A motor's cooling jacket, rolled from 1.5 mm steel sheet to 267 mm inside, carries a blower of about 4 kg whose axis lies 246 mm above the motor's and 70 mm ahead of the yoke's rear face; the blower turns at 2,100 rpm. The baffle closes the upper half of the gap between jacket and motor at that rear face, while the lower half stays open for the air to leave, and it passes the blower's weight to two yoke lugs with M6 threads on a 122 mm radius, 15° either side of the top. Jacket and baffle slide off together rearward over a round housing of 220 mm diameter, and 400 are needed a year.

The part has to block air and carry weight, and a flat half ring does both. The blower's weight and its nodding push the jacket's rear up and down, which loads the ring in its own plane, where thin sheet is stiff.

It is laser cut from 1.52 mm DC01, like the jacket, so the two weld easily and no forming is needed. The outer edge follows the jacket's inside. The inner radius of 111.5 mm leaves 1.5 mm over the 220 mm housing when the jacket slides off, and little air escapes through that slit.

The ring is 22 mm wide, enough for a 12 mm washer under each M6 head. Two 6.6 mm holes meet the lugs. The ring stops at the horizontal on both sides, because closing the lower half would shut the air's way out.

The part in CadQuery (millimetres):

```python
"""Jacket baffle."""

import math
import cadquery as cq

SHEET = 1.52
CLEAR = {3: 3.4, 4: 4.5, 5: 5.5, 6: 6.6, 8: 9}
JACKET_R = 135
JACKET_IN = JACKET_R - SHEET
BAFFLE_IN = 111.5
BAFFLE_SCREW_R = 122
BAFFLE_SCREW_ANGLES = (75, 105)


def polar(r, angle):
    return (r * math.cos(math.radians(angle)), r * math.sin(math.radians(angle)))


baffle = (
    cq.Workplane("XY")
    .moveTo(BAFFLE_IN, 0)
    .lineTo(JACKET_IN, 0)
    .threePointArc((0, JACKET_IN), (-JACKET_IN, 0))
    .lineTo(-BAFFLE_IN, 0)
    .threePointArc((0, BAFFLE_IN), (BAFFLE_IN, 0))
    .close()
    .extrude(SHEET)
    .faces(">Z")
    .workplane(origin=(0, 0, SHEET))
    .pushPoints([polar(BAFFLE_SCREW_R, a) for a in BAFFLE_SCREW_ANGLES])
    .hole(CLEAR[6])
)

result = baffle
```
